Please design the bush that steadies an actuator's output shaft where it leaves the housing. Depths are from the floor of the thrust bearing's pocket, going outward.

The housing has a 22 mm hole from 0 to 9.5 mm. Beyond it, from 9.5 to 12.8 mm, is a 21 mm room for an O-ring 17 x 2.5, which is put in first and needs its inner side closed. The shaft is 16.95 mm. A bearing ring with an 18 mm bore lies against the pocket floor, so nothing may stand above it.

The shaft makes quarter turns and floats up to 0.7 mm endways. The drive is a pure couple, so side load comes only from misalignment. There is grease on the bearing side; the O-ring keeps wash water out. Quantity: 3,000 a year.

One plain sleeve can guide the shaft and form the missing wall of the O-ring's room. It is 9.5 mm long, so it fills the 22 mm hole up to the O-ring's room and finishes level with the pocket floor. The bearing ring then covers it.

With slow quarter turns and little side load, acetal is enough. It is turned from rod.

The outside is 22.1 mm, a 0.1 mm press in the hole. Pressing closes the bore by about as much, so I turn it to 17.15 mm. It ends near 17.05 mm and leaves 0.1 mm of running clearance on the shaft. All four round edges have 0.5 mm chamfers, which lead the bush into the housing and the shaft into the bush. The wall is just under 2.5 mm.

The model, in FreeCAD:

```python
"""Shaft bush."""

import FreeCAD as App
import Part
from FreeCAD import Vector

LEAD_IN = 0.5
RUN, PLASTIC_RUN = 0.05, 0.1  # running clearances: the first is taken off the shaft, the second added to the bush's bore
PLASTIC_PRESS = 0.1
BUSH_RUN = PLASTIC_RUN + PLASTIC_PRESS  # a pressed bush loses its interference from the running clearance
SLEEVE_D = 22
SLEEVE_L = 9.5
SHAFT_D = 17

sleeve = Part.makeCylinder((SLEEVE_D + PLASTIC_PRESS) / 2, SLEEVE_L)
bore = Part.makeCylinder((SHAFT_D - RUN + BUSH_RUN) / 2, SLEEVE_L + 2, Vector(0, 0, -1))
bush = sleeve.cut(bore)

rims = [e for e in bush.Edges if isinstance(e.Curve, Part.Circle)]
result = bush.makeChamfer(LEAD_IN, rims)
Part.show(result)
```
